A prosthetic ring finger's first segment has two load-bearing side plates inside a plastic shell. Design the plate; both sides use the same one. Datum: the knuckle axis, x toward the middle joint, y toward the palm side.

- Turns on a 2.97 mm pivot at (0, 0) and carries another at (32, 0).
- A 2 mm drive pin pulls at (10.5, 7.5). When the finger is knocked, the pin must be free to travel on an arc through (13.8, 6.6) to (16.5, 4.6).
- The 2 mm shank of a spring post is held at (11, -0.8).
- Pull of the pin on each plate: 150 N in use, 275 N in an overload.
- Room: 1.3 mm between the knuckle and the shell's wall; the shell's floor lies at y = -4.5 from x = 8 to 26.5, and meets the walls in 1.4 mm radii.
- Sweat gets in.
- 2,000 a year.

The drive pin settles the material. It presses on a small area and also has to slide, so the plate is stainless spring steel 301, 1.21 mm thick, which fits the 1.3 mm of room. At 275 N the pin bears with 275 / (2 × 1.21) = 114 MPa, which is light for this steel.

The part is flat, so it is laser cut and needs no tool of its own. Its three round holes are reamed: 3.0 mm for the pivots, with 0.03 mm of play, and 1.98 mm for the post, which is a press fit.

The slot is 2.2 mm wide and follows the given arc. The outline swells round it and leaves 1.9 mm of steel at the end where the pin normally pulls. Round each pivot the outline has a 4 mm radius, which leaves 2.5 mm of steel and stays 0.5 mm above the level of the shell's floor. Between the joints the back edge is hollowed to y = -3.2, so that it clears the radii beside the shell's floor.

The part in FreeCAD (millimetres):

```python
"""Side link medium."""

import math
import FreeCAD as App
import Part
from FreeCAD import Vector

PIVOT_D = 3.0
PIN_D = 2.0
PRESS = 0.02
DRIVE_PIN, FOLD_MID, FOLD_END, FOLD_W = (10.5, 7.5), (13.8, 6.6), (16.5, 4.6), 2.2  # the slot that lets a finger fold
SPRING_POST = (11.0, -0.8)
CHEEK_T = 1.21


def polar(r, angle, about=(0, 0)):
    return about[0] + r * math.cos(math.radians(angle)), about[1] + r * math.sin(math.radians(angle))


def joined(arcs):
    """A face from corners (start, middle, end), each an arc or a point, with straight lines between them."""
    edges = []
    for (a, m, b), (following, _, _) in zip(arcs, arcs[1:] + arcs[:1]):
        if (a - b).Length > 1e-6:
            edges.append(Part.Arc(a, m, b).toShape())
        if (following - b).Length > 1e-6:
            edges.append(Part.LineSegment(b, following).toShape())
    return Part.Face(Part.Wire(edges))


def belt(circles):
    """The outline of a belt laid anticlockwise round circles (x, y, radius); a negative radius is a hollow."""
    normals = []
    for (x0, y0, r0), (x1, y1, r1) in zip(circles, circles[1:] + circles[:1]):
        normals.append(math.degrees(math.atan2(y1 - y0, x1 - x0) - math.acos((r0 - r1) / math.hypot(x1 - x0, y1 - y0))))
    arcs = []
    for k, (x, y, r) in enumerate(circles):
        sweep = (normals[k] - normals[k - 1]) % 360 - (360 if r < 0 else 0)
        arcs.append(tuple(Vector(*polar(r, normals[k - 1] + sweep * t, (x, y)), 0) for t in (0, 0.5, 1)))
    return joined(arcs)


def cheek_outline(length):
    return belt([(0, 0, 4.0), (9, -13.2, -10.0), (length - 7, -13.2, -10.0), (length, 0, 4.0), (length - 3.6, 11.6, -8.0),
                 (12.5, 2.6, 7.6), (*DRIVE_PIN, 3.0), (4.2, 7.0, -3.0)])


def fold_slot():
    start, mid, end = [Vector(x, y, 0) for x, y in (DRIVE_PIN, FOLD_MID, FOLD_END)]
    path = Part.Arc(start, mid, end).toShape()
    centre, radius = path.Curve.Center, path.Curve.Radius
    inner, outer = [[centre + (p - centre) * ((radius + side) / radius) for p in (start, mid, end)]
                    for side in (-FOLD_W / 2, FOLD_W / 2)]
    start_cap = start - path.tangentAt(path.FirstParameter) * (FOLD_W / 2)
    end_cap = end + path.tangentAt(path.LastParameter) * (FOLD_W / 2)
    return joined([
        (inner[0], inner[1], inner[2]),
        (inner[2], end_cap, outer[2]),
        (outer[2], outer[1], outer[0]),
        (outer[0], start_cap, inner[0]),
    ])


length = 32  # knuckle to middle joint

cheek = cheek_outline(length).extrude(Vector(0, 0, CHEEK_T))
cuts = [fold_slot().extrude(Vector(0, 0, CHEEK_T))]
for x, y, d in [(0, 0, PIVOT_D), (length, 0, PIVOT_D), (*SPRING_POST, PIN_D - PRESS)]:
    cuts.append(Part.makeCylinder(d / 2, CHEEK_T, Vector(x, y, 0)))

result = cheek.cut(cuts)
Part.show(result)
```
